Needed: the first gear on a small DC motor in a toy car, 200,000 a year, pushed on by an unskilled hand with a bench press.

- Spindle: 2 mm steel, standing 9.5 mm out of the motor's front face, with a straight knurl over its last 4 mm.
- Mate: a PA6 crown gear, 27 teeth, module 0.5, 20° pressure angle, to be driven at 3:1. Its teeth lie between 6.9 and 8 mm from the motor's face. Their tips stand 1.95 mm and their floor 3.05 mm from the spindle's axis, and they will be cut to suit this gear.
- Another gear turns 11.1 mm from the motor's face.
- 5,300 rpm free, 1.2 mN m at stall, in grease.
- It must not slip or split on the spindle over the toy's life, and must always end up at the same depth.

With 3:1 and 27 teeth the pinion has nine. So few teeth would be badly undercut, so they are shifted out by 0.4 module. That also thickens the wall: the root radius is 1.83 mm and the bore's 0.97, which leaves 0.85 mm. The tip radius of 2.9 stays 0.15 off the crown's floor.

Acetal is springy enough to stay tight on a knurl and runs well against PA6. The bore is 1.94 mm, held to ±0.035, so it is always 0.025 to 0.095 mm tight. At stall the tooth force is only 1.2/2.25 = 0.5 N.

The far end is closed by a 0.8 mm cap. It stops on the spindle's tip, so every pinion sits at the same depth without a gauge. It also takes the gate in its middle, so no weld line runs down the stressed hub. The length is 4.8 mm, ending 10.3 mm from the motor.

The model, in FreeCAD:

```python
"""Motor pinion. Closed at its end, which stops on the spindle's tip and takes a central gate.

Its open end is at z = 0, 5.5 mm from the motor's face, and Z points away from the motor.
"""

import math
import FreeCAD as App
import Part
from FreeCAD import Vector

PIN_D = 2
PIN_LEAD = 0.3
MODULE, PRESSURE, BACKLASH, ROOT_ROUND = 0.5, 20, 0.1, 0.25
MOTOR_PINION = (9, 0.4, 0.9, 1.25)
PINION_L = 4
PINION_CAP = 0.8
PINION_PRESS = 0.06


def polar(r, angle):
    return Vector(r * math.cos(angle), r * math.sin(angle), 0)


def half_tooth(gear, r):
    """Half the angle that an involute tooth fills at radius r."""
    teeth, shift = gear[:2]
    pressure = math.radians(PRESSURE)
    roll = math.acos(min(MODULE * teeth / 2 * math.cos(pressure) / r, 1))
    at_pitch = (math.pi / 2 + 2 * shift * math.tan(pressure) - BACKLASH / 2 / MODULE) / teeth
    return at_pitch + math.tan(pressure) - pressure - math.tan(roll) + roll


def toothed(gear):
    """A spur gear's outline, one tooth on +X, its roots rounded."""
    teeth, shift, addendum, dedendum = gear
    pitch = MODULE * teeth / 2
    root, tip = pitch + MODULE * (shift - dedendum), pitch + MODULE * (shift + addendum)
    round_end = root + MODULE * ROOT_ROUND
    foot = max(round_end, pitch * math.cos(math.radians(PRESSURE)))
    radii = (foot, (foot + tip) / 2, tip)
    edges, step = [], 2 * math.pi / teeth
    for k in range(teeth):
        up = [polar(r, k * step - half_tooth(gear, r)) for r in radii]
        down = [polar(r, k * step + half_tooth(gear, r)) for r in radii[::-1]]
        near, far = k * step + half_tooth(gear, foot), (k + 1) * step - half_tooth(gear, foot)
        edges += [Part.Arc(*up), Part.LineSegment(up[-1], down[0]), Part.Arc(*down)]
        if foot > round_end:
            edges.append(Part.LineSegment(down[-1], polar(round_end, near)))
        edges.append(Part.Arc(polar(round_end, near), polar(root, (near + far) / 2), polar(round_end, far)))
        if foot > round_end:
            edges.append(Part.LineSegment(polar(round_end, far), polar(foot, far)))
    return Part.Face(Part.Wire([e.toShape() for e in edges]))


def gear_bore(fit, z0, z1):
    """The bore for a 2 mm pin or spindle, larger than it by the fit, with a lead-in at z0."""
    r = (PIN_D + fit) / 2
    bore = Part.makeCylinder(r, z1 - z0, Vector(0, 0, z0))
    lead = Part.makeCone(r + PIN_LEAD, r - 0.1, PIN_LEAD + 0.1, Vector(0, 0, z0))
    return bore.fuse(lead)


pinion = toothed(MOTOR_PINION).extrude(Vector(0, 0, PINION_L + PINION_CAP))
result = pinion.cut(gear_bore(-PINION_PRESS, 0, PINION_L))
Part.show(result)
```
